A servo motor giving 10.3 mN m at stall and 15,000 rpm unloaded needs a pinion for its 2 mm shaft, which is knurled to 2.015 mm and ends 3.1 mm above the motor's front face. It drives a brass wheel of 53 teeth, module 0.3, shift -0.4, 9.6 mm away, whose face lies 1.45 to 2.66 mm above the same datum, at a ratio of 53:11. A 1 mm high motor boss lies below and a fixed plastic bridge 3.4 mm above the datum, and the fitted pinion must pass through a 5.98 mm hole. Parts cannot be hardened after cutting; 50,000 are needed a year.

Each pinion tooth meets the wheel almost five times as often as a wheel tooth meets the pinion, so the pinion gets the harder material. It is 42CrMo4 rod, bought heat-treated, then turned, reamed and hobbed.

The 11 teeth carry only 10.3 / 1.65 = 6.2 N at stall. A profile shift of +0.4 puts the root circle at 2.79 mm and leaves 0.4 mm of steel round the 2.0 mm bore, which is pressed on the 2.015 mm knurl.

The length of 1.9 mm runs from 0.2 mm above the motor's boss to the shaft's end. It covers the wheel's face on both sides and stays 0.3 mm below the bridge. At 4.1 mm over the tips, the pinion passes the 5.98 mm hole with the motor.

The part in build123d (millimetres):

```python
"""Motor pinion. Its lower face lies on z = 0, which is 1.2 mm above the motor's front face."""

import math
from build123d import *

FINE_MESH = (0.3, 11, 53, 0.4, -0.4)  # module, teeth of pinion and wheel, profile shifts of pinion and wheel
PRESSURE_ANGLE, THINNING, TOOTH_CHAMFER = 20, 0.03, 0.1  # 0.06 of backlash lets the centres close by 0.08
FIRST_PINION_D = 4.1
MOTOR_PINION_L = 1.9
PRESSED_BORE = 2


def level(z):
    return Plane.XY.offset(z)


def half_section(*points):
    """A turned piece's outline as (diameter, z), to be revolved about z."""
    with BuildSketch(Plane.XZ) as section:
        Polygon(*[(d / 2, z) for d, z in points], align=None)
    return section.sketch


def tooth_flank(module, count, shift, tip_d, thinning=THINNING, steps=2):
    """The root radius, and one involute flank from the root fillet to the tip as (radius, degrees from the tooth's middle)."""
    a = math.radians(PRESSURE_ANGLE)
    pitch = module * count / 2
    base, root = pitch * math.cos(a), pitch - module * (1.25 - shift)
    at_base = (module * (math.pi / 2 + 2 * shift * math.tan(a)) - thinning) / (2 * pitch) + math.tan(a) - a
    low = max(root + 0.45 * module, base)
    radii = [low + (tip_d / 2 - low) * k / steps for k in range(steps + 1)]
    return root, [(r, math.degrees(at_base - math.tan(math.acos(base / r)) + math.acos(base / r))) for r in radii]


def polar(r, degrees):
    return r * math.cos(math.radians(degrees)), r * math.sin(math.radians(degrees))


def teeth(z, module, count, shift, tip_d, thinning=THINNING):
    """A toothed outline at height z, with a tooth on +x."""
    (root, flank), step = tooth_flank(module, count, shift, tip_d, thinning), 360 / count
    with BuildSketch(level(z)) as outline:
        with BuildLine():
            for middle in (k * step for k in range(count)):
                rising, falling = ([polar(r, middle + side * half) for r, half in flank] for side in (-1, 1))
                ThreePointArc(*rising)
                ThreePointArc(*falling)
                ThreePointArc(rising[-1], polar(tip_d / 2, middle), falling[-1])
                ThreePointArc(falling[0], polar(root, middle + step / 2), polar(flank[0][0], middle + step - flank[0][1]))
        make_face()
    return outline.sketch


def pinion_of(mesh):
    return mesh[0], mesh[1], mesh[3]


def tooth_gaps(z, form, tip_d):
    """What the hob takes from a blank of diameter tip_d."""
    with BuildSketch(level(z)) as gaps:
        Circle(tip_d / 2 + 0.5)
        add(teeth(0, *form, tip_d + 0.02), mode=Mode.SUBTRACT)
    return gaps.sketch


mesh = FINE_MESH
tip_d = FIRST_PINION_D
face = MOTOR_PINION_L
bore = PRESSED_BORE
stub_d = None
stub_l = 0

c = TOOTH_CHAMFER
foot = [(stub_d - 2 * c, -stub_l), (stub_d, c - stub_l), (stub_d, 0), (tip_d, 0)] if stub_l else [(tip_d - 2 * c, 0), (tip_d, c)]
with BuildPart() as part:
    revolve(half_section((bore, c - stub_l), (bore + 2 * c, -stub_l), *foot, (tip_d, face - c), (tip_d - 2 * c, face), (bore + 2 * c, face), (bore, face - c)), Axis.Z)
    extrude(tooth_gaps(-stub_l, pinion_of(mesh), tip_d), stub_l + face, mode=Mode.SUBTRACT)

result = part.part
```
